Above the front of a remote-controlled vehicle, a camera hangs from this part, which also keeps rain off it; 100 a year. With x forward from the vehicle's middle, it rests on a tower's flat tab, 90 mm wide and ending at x = 199, with M5 nuts at x = 187, y = ±28. The camera's pan motor hangs at x = 312 by M3 screws at x = 302 and 322, with a 4 mm cable through its centre. A 6 mm peg turns with the camera at 24 mm radius, starts at y = +24, and must be stopped at 60° each way. A receiver's cap, 90 mm square, sits on top at x = 295 with screws on a 76 mm square; its cable comes from below. Looking ahead, camera and yoke reach x = 358 and y = 51; at full pan the yoke reaches x = 365. In all 0.5 kg hangs here, shaken at 5 g.

A roof and a bracket can be the same sheet. I cut it from 2 mm 5052 on the laser and fold it on the brake.

The flat top is 110 mm wide and runs from x = 168 to 360, past the lens as it looks ahead; at full pan the yoke's edge stands out by 5 mm. Each side slopes out 15 mm and down 12 mm, so the roof covers 140 mm and water drips clear of the yoke. These eaves also stiffen the overhang. Even without them, 0.5 kg at 5 g and 113 mm beyond the tab bends the flat sheet with 2.8 N m, or 38 MPa.

The pan stops are two small posts in 4.2 mm holes. They stand at 24 mm radius, 72° either side of the peg's rest position: 60° of travel plus the radii of peg and post. The cable of the camera and its tilt motor passes an 8 mm hole on the pan axis, in a rubber bush. A 12 mm hole at x = 272 takes a grommet for the cables from below, and it opens under the receiver's cap, out of the rain.

The part in OpenSCAD (millimetres):

```openscad
// Hood.

$fn = 96;

BEND_R = 2;
HOOD_T = 2;
HOOD_X = [168, 360];
HOOD_W = 55;
HOOD_EAVE = [15, 12];
EAVE_R = 2;
HOOD_SCREWS = [187, 28];
CAP_X = 295;
CAP_PITCH = 76;
HOOD_HOLE_X = 272;
HOOD_GROMMET = [12, 8, 16];  // hole, bore and flange
CABLE_BUSH = [8, 6, 10];
PAN_X = 312;
GIMBAL_PITCH = 20;
PAN_RANGE = [-60, 60];
PEG_D = 6;
PAN_PEG_R = 24;
CLEAR = [[3, 3.4], [4, 4.5], [5, 5.5], [6, 6.6], [8, 9]];
STANDOFF_D = 4.2;
SIDES = [-1, 1];  // right, left
eps = 0.01;

PAN_STOP = PAN_RANGE[1] + 2 * asin((PEG_D + STANDOFF_D) / 4 / PAN_PEG_R);
PAN_STOPS = [for (side = SIDES) [PAN_X - side * PAN_PEG_R * sin(PAN_STOP), PAN_PEG_R * cos(PAN_STOP)]];

slope = atan2(HOOD_EAVE[1], HOOD_EAVE[0]);
eave_end = [HOOD_W + HOOD_EAVE[0], -HOOD_EAVE[1]];
bend_centre = [HOOD_W - BEND_R * tan(slope / 2), -BEND_R];
bend_steps = 12;

// Points around the bend, from the top towards the eave.
function bend(r) = [for (i = [0:bend_steps])
    let (a = slope * i / bend_steps) bend_centre + r * [sin(a), cos(a)]];

// A hole through the top.
module pierce(middle, diameter, reach = 8) {
    translate([middle[0], middle[1], -reach])
        cylinder(d = diameter, h = 2 * reach);
}

// Section of one half, reaching a little over the middle.
module half_section() {
    inner = bend(BEND_R);
    polygon(concat(
        [[-1, 0], [-1, HOOD_T]],
        bend(BEND_R + HOOD_T),
        [eave_end + HOOD_T * [sin(slope), cos(slope)], eave_end],
        [for (i = [bend_steps:-1:0]) inner[i]]
    ));
}

module sheet() {
    translate([HOOD_X[0], 0, 0])
        rotate([90, 0, 90])
            linear_extrude(HOOD_X[1] - HOOD_X[0]) {
                half_section();
                mirror([1, 0]) half_section();
            }
}

// What rounding takes off a corner that points to +x and +y.
module corner_cut(r) {
    translate([0, 0, -eps])
        linear_extrude(HOOD_T + 2 * eps)
            difference() {
                translate([-r, -r]) square(r + eps);
                translate([-r, -r]) circle(r);
            }
}

module eave_corners() {
    for (end = [0, 1])
        translate([HOOD_X[end], eave_end[0], eave_end[1]])
            rotate([-slope, 0, 0])
                mirror([1 - end, 0, 0])
                    corner_cut(EAVE_R);
}

difference() {
    sheet();
    eave_corners();
    mirror([0, 1, 0]) eave_corners();
    for (side = SIDES) {
        pierce([HOOD_SCREWS[0], side * HOOD_SCREWS[1]], lookup(5, CLEAR));
        pierce([PAN_X + side * GIMBAL_PITCH / 2, 0], lookup(3, CLEAR));
    }
    for (a = SIDES, b = SIDES)
        pierce([CAP_X + a * CAP_PITCH / 2, b * CAP_PITCH / 2], lookup(3, CLEAR));
    for (p = PAN_STOPS)
        pierce(p, STANDOFF_D);
    pierce([PAN_X, 0], CABLE_BUSH[0]);
    pierce([HOOD_HOLE_X, 0], HOOD_GROMMET[0]);
}
```
